A work table stands on a single 18 mm post and is raised or lowered 12 mm by hand. This part guides the post in the deck and lets the user lock it.

Heights are from the deck's top. The deck is 15 mm thick, with a 24 mm H7 hole and M4 threads 16 mm to the left and right of its centre. There is 50 mm free below it. At its lowest, the head of the post comes down to 15 mm. An M6 lock screw enters from the operator's side, 5 mm up, and bears in a keyway on the post.

Users lift the table by its edges and corners, up to 142 mm from the post's axis, and it mustn't jam; count on a friction of 0.17. They also lean there with 40 N. Wiped with alcohol. 300 a year.

Jamming sets the length. The post slides if 2 x friction x lever / guide length stays below 1. A guide through flange and deck alone, 25 mm, gives 2 x 0.17 x 142 / 25 = 1.93 and sticks. I add a spigot 60 mm long under a 10 mm flange. Less the chamfers, that guides over 69 mm and gives 0.70.

The spigot is 23.95 mm to enter the deck's hole, with a 3 mm wall round the bore. The 42 mm flange takes two M4 screws, heads sunk 4.4 mm, and stays 5 mm below the post's head. It also gives the M6 lock screw 10 mm of thread.

Spigot, seat and bore are finished in one chucking, so the post stands square to the deck. Free-cutting bar suits the turning, reaming and tapping. Chrome plate resists the wiping, with the fits masked.

CAD program (build123d, mm):

```python
"""Table collar."""

from build123d import *

CLEAR = {3: 3.4, 4: 4.5, 5: 5.5, 6: 6.6, 8: 9, 10: 11}
HEAD_BORE = {4: 7.4, 5: 10, 6: 11, 8: 15}  # counterbores for ISO 4762 heads
SIDES = (-1, 1)
EDGE = 0.5
SLIP = 0.05  # comes off a shaft that slides in an H7 bore
POST_D = 18
COLLAR_D, COLLAR_H, COLLAR_SCREW_X, COLLAR_SINK = 42, 10, 16, 4.4
COLLAR_SPIGOT, COLLAR_SPIGOT_L = 24, 60  # so long a guide doesn't jam when the table is lifted by its edge
LOCK_D = 6
LOW = (Align.CENTER, Align.CENTER, Align.MIN)
HIGH = (Align.CENTER, Align.CENTER, Align.MAX)
UP = Rot(0, 0, 0)
FRONT = Rot(90, 0, 0)


def at(x, y, z, facing=UP, turn=0):
    return Pos(x, y, z) * facing * Rot(0, 0, turn)


def disc(d, z0, z1, mode=Mode.ADD):
    with Locations((0, 0, z0)):
        Cylinder(d / 2, z1 - z0, align=LOW, mode=mode)


def bore(d, depth):
    Cylinder(d / 2, depth, align=HIGH, mode=Mode.SUBTRACT)


def counterbore(d, depth, sink_d, sink):
    bore(d, depth)
    bore(sink_d, sink)


def top_edges(builder):
    return builder.edges().group_by(Axis.Z)[-1]


def bottom_edges(builder):
    return builder.edges().group_by(Axis.Z)[0]


with BuildPart() as collar:
    disc(COLLAR_D, 0, COLLAR_H)
    disc(COLLAR_SPIGOT - SLIP, -COLLAR_SPIGOT_L, 0)
    disc(POST_D, -COLLAR_SPIGOT_L, COLLAR_H, Mode.SUBTRACT)
    chamfer(top_edges(collar) + bottom_edges(collar), EDGE)
    with Locations(*[(s * COLLAR_SCREW_X, 0, COLLAR_H) for s in SIDES]):
        counterbore(CLEAR[4], COLLAR_H, HEAD_BORE[4], COLLAR_SINK)
    with Locations(at(0, -COLLAR_D / 2, COLLAR_H / 2, FRONT)):
        bore(LOCK_D, COLLAR_D / 2)

result = collar.part
```
